A drone's battery is switched on by a thumb on its rear end. We need the key between thumb and switch, one per battery, 100,000 a year.

Take the inner face of the case's rear wall as datum. The wall is 1.2 mm thick, with a round hole of 5.3 mm, half in each of the case's two shells; the key is laid in before they close. The switch, 4.2 x 3.2 mm, stands on a circuit board inside, and its top is 3.9 mm in from the datum. It springs back by itself after a short stroke. Inside, there is a free circle of 9 mm round the hole.

The key mustn't fall out, rattle or switch on in a pocket by itself. Sweat, dust and 40 °C are normal.

The switch already has a spring, so the key only needs to reach it and stay in the hole. Silicone stands sweat and heat, feels soft and doesn't rattle. It is pressed in a mould that parts at the skirt.

The body is 5.0 mm across, with 0.15 mm clearance all round, so that it doesn't stick where the two shells meet. It stands 0.9 mm out of the wall, where a thumb finds it; its edge is rounded by 0.4 mm. The key alone doesn't keep a pocket from switching it on: whatever presses it flush moves it 0.9 mm, and the gap to the switch and the usual stroke of such a switch take only 0.3 + 0.25 = 0.55 mm. The circuit board's designer is therefore asked to let it switch on only after a short press followed by one of 2 seconds.

Inside, a skirt 7 mm across and 0.65 mm thick keeps it from falling out. A stem tapers from 3.4 to 3.0 mm and ends 3.6 mm in, 0.3 mm short of the switch. The moulded stem, the switch's height and the board's seat each vary by about 0.1 mm, together by up to 0.3 mm. With a gap of only 0.03 mm the key would have 0.08 mm of play between wall and switch, and some keys would press on the switch at rest; now it has 0.35 mm. The same spread can also widen the gap to 0.6 mm. With the switch's stroke that makes 0.6 + 0.25 = 0.85 mm, which is why the body stands 0.9 mm out: the thumb has travel enough there too.

The part in CadQuery (millimetres):

```python
"""Power button. A silicone key, kept in by its skirt; the board's switch pushes it back. z = 0 is the wall's inner face."""

import cadquery as cq

PACK_WALL = 1.0  # the case's other walls; the rear wall, round the key, is 1.2
PACK_END = 137.0
PACK_BOARD_Y = 129.6
BUTTON_D = 5.0
SWITCH = (4.2, 3.2, 2.5)

# The stem ends 0.3 short of the switch, as much as stem, switch and board vary together
stem = PACK_BOARD_Y + SWITCH[2] + 0.3 - (PACK_END - PACK_WALL)
top = PACK_WALL + 1.1  # 0.9 out of the rear wall, for the widest gap and the switch's stroke
button = (
    cq.Workplane("XZ")
    .polyline([(0, stem), (1.5, stem), (1.7, -0.7), (BUTTON_D / 2 + 1, -0.7), (BUTTON_D / 2 + 1, -0.05), (BUTTON_D / 2, -0.05), (BUTTON_D / 2, top), (0, top)])
    .close()
    .revolve(360, (0, 0), (0, 1))
    .faces(">Z")
    .edges()
    .fillet(0.4)
)

result = button
```
